The load port hangs on one aluminium plate, 465 mm wide and 10 mm thick, whose back bolts to the tool's wall. Each side edge needs a stiffener between its lower two tool bolts.

The bolts are M8 at 140 and 700 mm above the floor, 222 mm from the plate's middle. They can sit 10 mm higher or lower, their heads are 13 mm across, and they must stay free. The stiffener stands on the room side, centred 224 mm from the middle. Its front backs the flange of a sheet cover, 22 mm from the plate. The cover's side wall begins 234.8 mm from the middle. Nothing may stand out of the plate's back.

Pod and dock, about 13 kg, act 248 mm in front of the back: 13 × 9.81 × 0.248 = 32 N·m, so 16 N·m at each edge. Cleanroom, wiped with isopropanol. We need 800 a year.

A plain bar does this job, so I saw it from drawn 12 × 22 mm aluminium 6061, drill and tap it in a jig, and anodise it.

The 22 mm side stands away from the plate. It reaches the cover's flange, and it makes the bar (22/12)² = 3.4 times as stiff as it would be lying flat. Two posts add 2 × 12 × 22³/12 = 21,300 mm⁴ to the plate's own 465 × 10³/12 = 38,750, even before the screws make them work together. If one post took the 16 N·m alone, with a 5 mm hole right through it, the stress would be 16,000/(7 × 22²/6) = 28 MPa.

It is 516 mm long, from 162 to 678 mm above the floor. That leaves 5.5 mm to a bolt head at the end of its slot.

Three M5 threads, 12 mm deep, take countersunk screws from the plate's back, so the front stays plain for the flange. They lie 28, 258 and 488 mm from one end, so the post fits either way up.

The part in OpenSCAD (millimetres):

```openscad
// Lower post. x = 0 is its own middle, y = 0 its back, which lies on the plate's front; z is the height above the floor.

$fn = 96;

PITCH = 0.8;  // M5, ISO 261 coarse
COVER_SEAT = -32;  // front of the post, under the cover's flange; like PLATE_Y, from the plate's back
PLATE_T = 10;
PLATE_Y = -PLATE_T;
POST = [12, PLATE_Y - COVER_SEAT];
POST_R = 2;
SPAN = [162, 678];  // ends
HEIGHTS = [190 : 230 : 650];  // screws, between the tool's bolts
eps = 0.01;

// A hole from the back face (y = 0) towards -y.
module drill(z, d, depth) {
    translate([0, eps, z])
        rotate([90, 0, 0])
            cylinder(d = d, h = depth + eps);
}

// Blind thread, drilled two pitches deeper.
module tap(z, m, depth) {
    drill(z, m, depth);
    drill(z, m - PITCH, depth + 2 * PITCH);
}

module post_bar() {
    translate([0, 0, SPAN[0]])
        linear_extrude(SPAN[1] - SPAN[0])
            offset(r = POST_R)
                offset(delta = -POST_R)
                    translate([-POST[0] / 2, -POST[1]])
                        square(POST);
}

module lower_post() {
    difference() {
        post_bar();
        for (z = HEIGHTS)
            tap(z, 5, 12);
    }
}

lower_post();
```
